- Carries the front of a 3.9 kg floor robot and rolls in a swivelling fork.
- Turns on a fixed steel axle, 3 mm in diameter, whose centre is 10 mm above the floor.
- The fork's cheeks stand 22 mm apart at the axle. Its roof is 11.2 mm above the axle and its front wall 15.7 mm ahead.
- The swivel axis is 12 mm ahead of the axle; everything turns inside a round well of 24.5 mm radius.
- Load: 11 N steady, 40 N for a moment when the robot drops off a sill. Speed 0.3 m/s.
- Must swivel easily on hard floors without marking them, among hair, grit and damp.
- 200,000 a year.

The axle height fixes a 20 mm diameter. The length is free, and 21 mm leaves 0.5 mm to each cheek.

A plain cylinder would scrub along its whole length when the fork swivels. I make a barrel instead, 20 mm at the crown and 14.8 mm at the ends, so it touches a hard floor near its middle.

Acetal runs dry on steel and does not mind water, so the bore needs no bush. The bore is 3.2 mm at the middle and widens to 3.44 mm at the ends, which lets two core pins draw out. The mould parts at the crown, where the diameter is greatest.

Solid, the roller would be a thick lump that sinks as it cools. A ring-shaped pocket from each end leaves a hub, a rim and a 2 mm web between them. The rim is 1.6 mm thick at its ends but still 4.5 mm at the crown, which can sink a little or hide voids: the first mouldings must be measured for roundness and cut open there.

CAD program (build123d, mm):

```python
"""Caster roller, stood on end: z runs along the axle, and the origin is the roller's middle."""

from build123d import *

SIDES = (1, -1)  # the roller's two ends, toward +z and -z
CASTER_D = 20
CASTER_W = 21


def outline(corners, r=0):
    with BuildSketch() as sketch:
        Polygon(*corners, align=None)
        if r:
            fillet(sketch.vertices(), r)
    return sketch.face()


def turned(profile, mode=Mode.ADD):
    """The profile, in radius and height, revolved about z."""
    revolve(Plane.XZ * outline(profile), Axis.Z, mode=mode)


r, half = CASTER_D / 2, CASTER_W / 2
with BuildPart() as part:
    with BuildSketch(Plane.XZ):
        with BuildLine():
            crown = ThreePointArc((r - 2.6, -half), (r, 0), (r - 2.6, half))
            Polyline(crown @ 1, (1.72, half), (1.6, 0), (1.72, -half), crown @ 0)
        make_face()
    revolve(axis=Axis.Z)
    for s in SIDES:
        turned([(3.2, s * half), (r - 4.2, s * half), (r - 4.5, s), (3.5, s)], Mode.SUBTRACT)  # cored

result = part.part
```
